- Task: trip three inductive switches as a carriage runs along a beam.
- Datum: the beam's top surface for heights; the back of the carriage plate for depth.
- Carriage plate: two M5 threads in its back, 16 mm apart, 28 mm above the beam's top. The plate's upper edge is 40 mm above it.
- Switches: flat bodies on the beam's top, 10 mm high and 28 mm wide. They lie from 32 to 58 mm behind the plate and sense steel above them within 5 mm.
- Speed up to 800 mm/s, ramps of 5 m/s²; no other load.
- Swarf and coolant mist.
- One per machine, 120 a year.

An inductive switch sees mild steel best, so the flag is S235, zinc plated against the coolant mist. It is one strip of 2 mm sheet, laser cut and folded once into an L.

The upright leg lies on the back of the plate, with two 5.5 mm holes for the M5 screws. Two screws keep the flag square.

The level leg runs 12 mm above the beam, 2 mm over the switches. That is well inside their 5 mm range, and still leaves room for a little swarf. It reaches 48 mm behind the plate and so covers 16 mm of each switch's depth. At 32 mm it is slightly wider than the switch, so there is a position where it covers the full width. The leg carries only its own 24 g or so, and one fold is stiff enough.

CAD program (CadQuery, mm):

```python
"""Switch flag: x along the beam, y backward, z up. The origin lies at the carriage plate's front, 12 ahead of its back, and at the beam's mid-height, 70 below its top."""

import cadquery as cq

CLEAR = {3: 3.4, 4: 4.5, 5: 5.5, 6: 6.6, 8: 9, 12: 13.5}  # ISO 273, medium
SHEET = 2
BEAM_H = 140
PLATE_T = 12
TOP_HOLE_Z = 98
FLAG_HOLES = 8

bottom = BEAM_H / 2 + 12
top = TOP_HOLE_Z + 10

# A folded sheet: inside radii are one thickness.
flag = (
    cq.Workplane("YZ")
    .polyline([
        (PLATE_T, top),
        (PLATE_T, bottom),
        (60, bottom),
        (60, bottom + SHEET),
        (PLATE_T + SHEET, bottom + SHEET),
        (PLATE_T + SHEET, top),
    ])
    .close()
    .extrude(2 * FLAG_HOLES, both=True)
    .edges(cq.selectors.NearestToPointSelector((0, PLATE_T + SHEET, bottom + SHEET)))
    .fillet(SHEET)
    .edges(cq.selectors.NearestToPointSelector((0, PLATE_T, bottom)))
    .fillet(2 * SHEET)
)

holes = (
    cq.Workplane("XZ", origin=(0, PLATE_T, 0))
    .pushPoints([(-FLAG_HOLES, TOP_HOLE_Z), (FLAG_HOLES, TOP_HOLE_Z)])
    .circle(CLEAR[5] / 2)
    .extrude(-SHEET)
)

result = flag.cut(holes)
```
